The planetary reducer of an electric press ram needs a fixed outer gear, 300 a year, for three evenly spaced planets that roll inside it on a 9 mm radius; each has 28 teeth of module 0.4 and 20°, and they surround a 17-tooth sun. The gear sits in an aluminium housing, in a 34 H7 bore that is 12 mm deep and ends at a shoulder of 30 mm bore. Measured forward from that shoulder, the planets run from 1 to 11 mm, an M4 locking hole comes through the housing at 6 mm and a seal holder stands against the gear at 12 mm; a 26 mm planet carrier turns inside, a jam puts 0.468 N m on the sun in either direction, and the greased room reaches 70 °C.

The ring has to stay put against 0.468 x 73/17 = 2.0 N m while its aluminium seat warms and widens. I therefore make the outside 34.08 mm, a press of 0.08 mm in the nominal bore. A rise of 50 °C takes away about 34 x 11.5e-6 x 50 = 0.02 mm and leaves 0.06 mm, or 0.035 mm where the H7 bore is at its widest, 34.025 mm. Reckoned with only 3 mm of aluminium all round, the housing's thinnest wall, that still presses with about 7.7 N/mm². At a friction of 0.1 it holds 0.1 x 7.7 x pi x 34²/2 x 12 = 16 800 N mm, about 17 N m, eight times the need.

The planets fix the teeth: 17 + 2 x 28 = 73. Since (17 + 73)/3 is a whole number, three planets can be evenly spaced.

It is 42CrMo4, with bore and outside turned in one chucking. The teeth run right through, so a broach can cut them. Their roots, 30.2 mm across, leave a wall of only 1.9 mm; nitriding hardens it without a quench that could distort it, and the outside is ground afterwards. The 12 mm length covers the planets with 1 mm to spare at each end, and the tooth tips clear the carrier by 1.2 mm.

The part in build123d (millimetres):

```python
"""Ring gear. Its origin is on the axis in its front face, against the seal holder; y runs rearward, to the housing's shoulder at 12."""

import math
from build123d import *

REAR = (0, 1, 0)
WARM_PRESS = 0.08  # steel in aluminium that runs at up to 70 C
MODULE, SUN_TEETH, PLANET_TEETH, BACKLASH = 0.4, 17, 28, 0.03
RING_TEETH = SUN_TEETH + 2 * PLANET_TEETH
RING_D = 34
RING_L = 12


def across(y=0):
    """The plane across the axis at y, with x to the right and its own y upward."""
    return Plane.XZ.offset(-y)


def section(outside, inside=(), start=0, edge=0.4, axis=Axis.Y):
    """Half section of a turned piece. Steps are (diameter, where it ends[, chamfer]); every outer corner is chamfered."""

    def run(steps):
        points, at = [], start
        for d, to, *chamfered in steps:
            points += [(d / 2, along, chamfered[0] if chamfered else edge) for along in (at, to)]
            at = to
        return points

    outline = run(outside) + run(inside or [(0, outside[-1][1])])[::-1]
    points = []
    for k, (r, along, size) in enumerate(outline):
        here = Vector(r, along)
        come, go = here - Vector(outline[k - 1][:2]), Vector(outline[(k + 1) % len(outline)][:2]) - here
        size = min(size, round(0.4 * min(come.length, go.length), 1))
        if r and size and come.cross(go).Z > 0:
            points += [here - come.normalized() * size, here + go.normalized() * size]
        else:
            points.append(here)
    with BuildSketch(Plane.XY if axis == Axis.Y else Plane.XZ) as half:
        Polygon(*[(p.X, p.Y) for p in points], align=None)
    return half.sketch


def gear_outline(teeth, tip, root, thicker, turn=90):
    """Involute teeth of 20 degrees, the first at the angle turn; tip and root are in modules from the pitch circle."""
    pitch_r, pressure = MODULE * teeth / 2, math.radians(20)
    base_r, tip_r, root_r = pitch_r * math.cos(pressure), pitch_r + tip * MODULE, pitch_r - root * MODULE
    foot_r = max(base_r, root_r)

    def flank(k, r, side):
        roll = math.acos(min(base_r / r, 1))
        half = (math.pi * MODULE / 2 + thicker) / (2 * pitch_r) + math.tan(pressure) - pressure - math.tan(roll) + roll
        angle = math.radians(turn + 360 * k / teeth) + side * half
        return r * math.cos(angle), r * math.sin(angle)

    edges = []
    for k in range(teeth):
        for side in (-1, 1):
            edges.append(Edge.make_three_point_arc(*[flank(k, r, side) for r in (foot_r, pitch_r, tip_r)]))
            if foot_r > root_r:
                edges.append(Edge.make_line(flank(k, root_r, side), flank(k, foot_r, side)))
        edges += [Edge.make_line(flank(k, tip_r, -1), flank(k, tip_r, 1)), Edge.make_line(flank(k, root_r, 1), flank(k + 1, root_r, -1))]
    return Face(Wire.combine(edges)[0])


def ring_teeth():
    """What the broach takes out of the ring gear."""
    return gear_outline(RING_TEETH, 1.25, 0.9, BACKLASH)


with BuildPart() as ring:
    revolve(section([(RING_D + WARM_PRESS, RING_L)]), Axis.Y)
    extrude(across() * ring_teeth(), RING_L, dir=REAR, mode=Mode.SUBTRACT)

result = ring.part
```
